Please design the cross member of a small rover's frame. The frame has two six-sided rings, one above the other, and each ring has one of these at the front and one at the back. We need four a year.

Measure from the member's middle. Its centreline ends at 203 mm to each side, where a 30 mm square aluminium 6061 tube with a 4 mm wall turns off by 60 degrees in the plane of the ring. The far end of that tube is welded shut against a solid block. Uprights of 30 mm square tube in the same alloy, with a 2 mm wall, meet its flat upper or lower side at 0 and ±178 mm. Aluminium plates 4 and 10 mm thick, and more square tubes, also join some of the four on their flat sides.

Worst load: the rover is let down on a stone, which puts 1.5 kN on the middle of one member, across its length. It works outdoors in dust.

The neighbours are 6061 tubes 30 mm square, so the same outside size in the same alloy gives flush faces and joints that can be welded. It is sawn from stock tube, 30 x 30 x 2 mm.

The 60 degree turn is shared equally, so each end is mitred at 30 degrees and both cut faces match in outline. The length is 406 mm on the centreline, 423 mm on the outer face and 389 mm on the inner one.

Taken as a simple beam, with no help from the uprights, 1.5 kN at the middle gives 1,500 x 406 / 4 = 152 N m. The section modulus is 1,961 mm³, so the stress is 78 MPa. That is kept low because welding softens this alloy. The tube needs no holes for screws: everything that meets it between its ends is welded to its flat sides. But with its neighbours it closes an airtight hollow, and without a vent hot air would blow through the last bead. So a 3 mm hole is drilled through the inner face before welding, 140 mm from the middle, on the side where no other weld covers it, and at half its height, where it takes next to nothing from the strength in bending. It is sealed against dust when the frame has cooled.

The part in FreeCAD (millimetres):

```python
"""Cross tube, along x from one end of its centreline: its middle is at x = 203, and its longer, outer face is on -y."""

import math
import FreeCAD as App
import Part
from FreeCAD import Vector

TUBE = 30
TUBE_WALL = 2
RING_Y = 203
RING_ANGLE = 30
VENT_D, VENT_X = 3, 140  # lets hot air out while the frame is welded; distance from the middle


def bore(d, depth, place, direction):
    """A hole's cylinder, from its mouth at place."""
    return Part.makeCylinder(d / 2, depth, place, direction)


side = TUBE
wall = TUBE_WALL
length = 2 * RING_Y
start = math.tan(math.radians(RING_ANGLE))
end = math.tan(math.radians(-RING_ANGLE))

# the mitred outline, seen from above
half = side / 2
outline = Part.makePolygon([
    Vector(-half * start, -half, -half),
    Vector(length - half * end, -half, -half),
    Vector(length + half * end, half, -half),
    Vector(half * start, half, -half),
    Vector(-half * start, -half, -half),
])
tube = Part.Face(outline).extrude(Vector(0, 0, side))

inner = side - 2 * wall
cavity = Part.makeBox(length + 2 * side, inner, inner, Vector(-side, -inner / 2, -inner / 2))
tube = tube.cut(cavity)

vent = bore(VENT_D, wall, Vector(RING_Y - VENT_X, side / 2, 0), Vector(0, -1, 0))  # through the inner face
result = tube.cut(vent)
Part.show(result)
```
